We need 30,000 a year of the outer body of an LC fibre plug (IEC 61754-20). Datum: centre of its front face, z running back, y toward the latch.

- Adapter: port 4.69 square, taking a 4.47 frame. Its shoulders hold two ears, 4.3 wide overall, at z 8.6 with tops at y 4.2. Pressed, the tops must sink to y 3.2, with under 10 N from one finger.
- Nose: a 3.1 bore, 3.2 deep, round the ferrule.
- Ferrule flange: 2.0 diameter from z 3.2, a 45 degree cone from z 3.42, then a hexagon 2.85 across flats and 3.2 over corners, to z 4.7. It rests on its cone, slides back 1.6 and may not turn.
- Spring: 2.8 outside, behind the hexagon.
- Rear body: 3.39 square, from z 10.4 out through the back, widening 0.6 degrees a side. Barbs on both x sides are 0.3 high, 1.4 wide and 0.7 long, ending at z 13.3. It is pressed 0.3 too far, then springs back with up to 10 N.
- A boot starts at z 14.3.

Flame rating V-0; -10 to 60 C.

A latch that flexes at every release, a V-0 rating and 30,000 pieces lead to injection-moulded PA6 V0, with frame and latch in one piece.

The latch arm is 3.2 mm wide and about 1.1 mm thick. It rises at 10 degrees from a root near the front. That slope doesn't lead the ears into the port: their blunt fronts, at z 7.1, stand at y 3.7 to 3.9, and pass only at 3.2. So the latch clicks in by itself only if ramps in front of the adapter's shoulders catch the ears at y 3.9 and press them down. LC adapters usually have such ramps, but their height must be checked; if they start lower, the latch must be pressed to plug in as well, or needs ears whose ramp starts below y 3.2. Its tip stands 2.7 mm above the frame, which stops it when pressed. The ears should then sit at about y 3.1, a narrow margin, for an estimated 3.5 N; both need testing.

The mould parts along the latch's middle plane. Its halves form the 0.7 mm gap under the arm and the two side windows, and slides from each end core the bores.

Inside, a 45 degree cone centres the flange, and a hexagon 2.96 mm across flats keys it. Behind it is a 3.45 mm square socket, floored at z 10.1 for the 0.3 mm overtravel. Windows 1.3 mm long give the 0.7 mm barbs room for it too. The socket's walls thin to 0.47 mm at the mouth.

The model, in FreeCAD:

```python
"""Plug housing. LC plug frame and latch, IEC 61754-20: a closed tube."""

from math import cos, radians, sin, tan

import FreeCAD as App
import Part
from FreeCAD import Vector

FRAME, FRAME_R, FRAME_L, FRAME_LEAD = 4.47, 0.4, 14.2, 0.3
NOSE_BORE, NOSE_DEPTH = 3.1, 3.2
CATCH, CATCH_W, CATCH_L, CATCH_LAND = 8.6, 4.3, 1.5, 0.4
CATCH_TOP, CATCH_T = 4.2, 0.7  # the ears' height over the axis, and their thickness
LATCH_FRONT, LATCH_BROW, LATCH_ROOT, LATCH_CREASE, LATCH_END = 0.9, 1.5, 2.8, 5, 14
LATCH_W = 3.2
LATCH_GAP = 0.7
LATCH_RISE = 10
LATCH_ROOT_T, LATCH_T = 1.1, 1.05  # the arm tapers to its crease, for an even strain
LEVER_FROM, LEVER_STEP, LEVER_W, LEVER_T, RIDGE = 7, 0.5, 2.4, 1.4, 0.7
GUIDE_D, SHOULDER = 2.2, 3.9  # a cone of 45 degrees ends at the shoulder, and centres the ferrule's flange
KEY_AF, KEY_D = 2.96, 3.3  # hexagon bore, across flats and over its rounded corners
SOCKET = 3.45
SOCKET_R = 0.3
WINDOW_END, WINDOW_L, WINDOW_H = 13.3, 1.3, 1.6
SNAP_PLAY = 0.3  # the rear body goes this far past home, so that its barbs always drop in
DRAFT = 0.6
SPRING_L = 5.7
SPRING_AT = 4.7
REAR_AT = SPRING_AT + SPRING_L
SOCKET_AT = REAR_AT - SNAP_PLAY


def latch_point(back, up):
    """A point in the side view of the latch, so far above its sloping underside."""
    return Vector(0, FRAME / 2 + LATCH_GAP + (back - LATCH_ROOT) * tan(radians(LATCH_RISE)) + up, back)


def extruded(outline, width):
    """A solid of this width, centred, from its outline in the side view."""
    return Part.Face(outline).translated(Vector(-width / 2, 0, 0)).extrude(Vector(width, 0, 0))


def taper(length):
    """What draft adds to a diameter over this length."""
    return 2 * length * tan(radians(DRAFT))


def hexagon(across_flats, z):
    corner_r = across_flats / 2 / cos(radians(30))
    points = [Vector(corner_r * cos(radians(a)), corner_r * sin(radians(a)), z) for a in range(0, 360, 60)]
    return Part.makePolygon(points + points[:1])


def rounded_square(side, radius, z):
    c = side / 2 - radius
    up = Vector(0, 0, 1)
    arcs = [
        Part.makeCircle(radius, Vector(c, c, z), up, 0, 90),
        Part.makeCircle(radius, Vector(-c, c, z), up, 90, 180),
        Part.makeCircle(radius, Vector(-c, -c, z), up, 180, 270),
        Part.makeCircle(radius, Vector(c, -c, z), up, 270, 360),
    ]
    edges = []
    for i, arc in enumerate(arcs):
        following = arcs[(i + 1) % 4]
        edges += [arc, Part.makeLine(arc.Vertexes[-1].Point, following.Vertexes[0].Point)]
    return Part.Wire(edges)


def nose_bore():
    return Part.makeCone((NOSE_BORE + taper(NOSE_DEPTH)) / 2, NOSE_BORE / 2, NOSE_DEPTH)


def spring_bore():
    """From the front: the flange's guide and centring cone, the hexagon that keys it, and the rear body's socket."""
    length = SOCKET_AT - SHOULDER
    key = Part.makeLoft(
        [
            hexagon(KEY_AF, SHOULDER),
            hexagon(KEY_AF + taper(length + 1), SHOULDER + length + 1),  # the round profile trims its end
        ],
        True,
        True,
    ).common(Part.makeCone(KEY_D / 2, (KEY_D + taper(length)) / 2, length, Vector(0, 0, SHOULDER)))

    cone_l = (KEY_AF - GUIDE_D) / 2
    guide = Part.makeCylinder(GUIDE_D / 2, SHOULDER - cone_l - NOSE_DEPTH, Vector(0, 0, NOSE_DEPTH)).fuse(
        Part.makeCone(GUIDE_D / 2, KEY_AF / 2, cone_l, Vector(0, 0, SHOULDER - cone_l))
    )

    socket_l = FRAME_L - SOCKET_AT + 1  # runs out through the rear end
    socket = Part.makeLoft(
        [
            rounded_square(SOCKET, SOCKET_R, SOCKET_AT),
            rounded_square(SOCKET + taper(socket_l), SOCKET_R + taper(socket_l) / 2, SOCKET_AT + socket_l),
        ],
        True,
        True,
    )
    return key.fuse(guide).fuse(socket)


brow = Vector(0, latch_point(LATCH_ROOT, LATCH_ROOT_T).y, LATCH_BROW)

frame = Part.makeBox(FRAME, FRAME, FRAME_L, Vector(-FRAME / 2, -FRAME / 2, 0))
frame = frame.makeFillet(FRAME_R, [e for e in frame.Edges if e.BoundBox.ZLength > FRAME_L / 2])
frame = frame.makeChamfer(FRAME_LEAD, [e for e in frame.Edges if e.BoundBox.ZMax < 0.01])

# the spring arm, with a sloping front
root = Vector(0, FRAME / 2, LATCH_ROOT)
arm_outline = Part.makePolygon([
    root,
    Vector(0, FRAME / 2, LATCH_FRONT),
    brow,
    latch_point(LATCH_CREASE, LATCH_T),
    latch_point(LEVER_FROM, LATCH_T),
    latch_point(CATCH - CATCH_LAND, 0),
    latch_point(LATCH_ROOT, 0),
])
# the gap under it ends round
gap_end = Part.Arc(
    latch_point(LATCH_ROOT, 0),
    Vector(0, (FRAME + LATCH_GAP) / 2, LATCH_ROOT - LATCH_GAP / 2),
    root,
).toShape()
arm = extruded(Part.Wire(arm_outline.Edges + [gap_end]), LATCH_W)
brow_edge = min(arm.Edges, key=lambda e: e.CenterOfMass.distanceToPoint(brow))
arm = arm.makeFillet(LATCH_T / 2, [brow_edge])

# ears: a ramp in front, and a square catch behind
ears = extruded(
    Part.makePolygon([
        latch_point(CATCH - CATCH_L, 0),
        latch_point(CATCH - CATCH_L, CATCH_T / 3),
        Vector(0, CATCH_TOP, CATCH - CATCH_LAND),
        Vector(0, CATCH_TOP, CATCH),
        Vector(0, CATCH_TOP - CATCH_T, CATCH),
        latch_point(CATCH - CATCH_L, 0),
    ]),
    CATCH_W,
)

# thumb lever with its step and ridge
lever = extruded(
    Part.makePolygon([
        latch_point(LEVER_FROM, 0),
        latch_point(LEVER_FROM, LATCH_T),
        latch_point(LEVER_FROM + LEVER_STEP, LEVER_T),
        latch_point(LATCH_END - 2 * RIDGE, LEVER_T),
        latch_point(LATCH_END - RIDGE, LEVER_T + RIDGE / 2),
        latch_point(LATCH_END, LEVER_T + RIDGE / 2),
        latch_point(LATCH_END, 0),
        latch_point(LEVER_FROM, 0),
    ]),
    LEVER_W,
)

window = Part.makeBox(FRAME, WINDOW_H, WINDOW_L, Vector(-FRAME / 2, -WINDOW_H / 2, WINDOW_END - WINDOW_L))

result = (
    frame.fuse(arm)
    .fuse(ears)
    .fuse(lever)
    .removeSplitter()
    .cut(nose_bore())
    .cut(spring_bore())
    .cut(window)
    .removeSplitter()
)
Part.show(result)
```
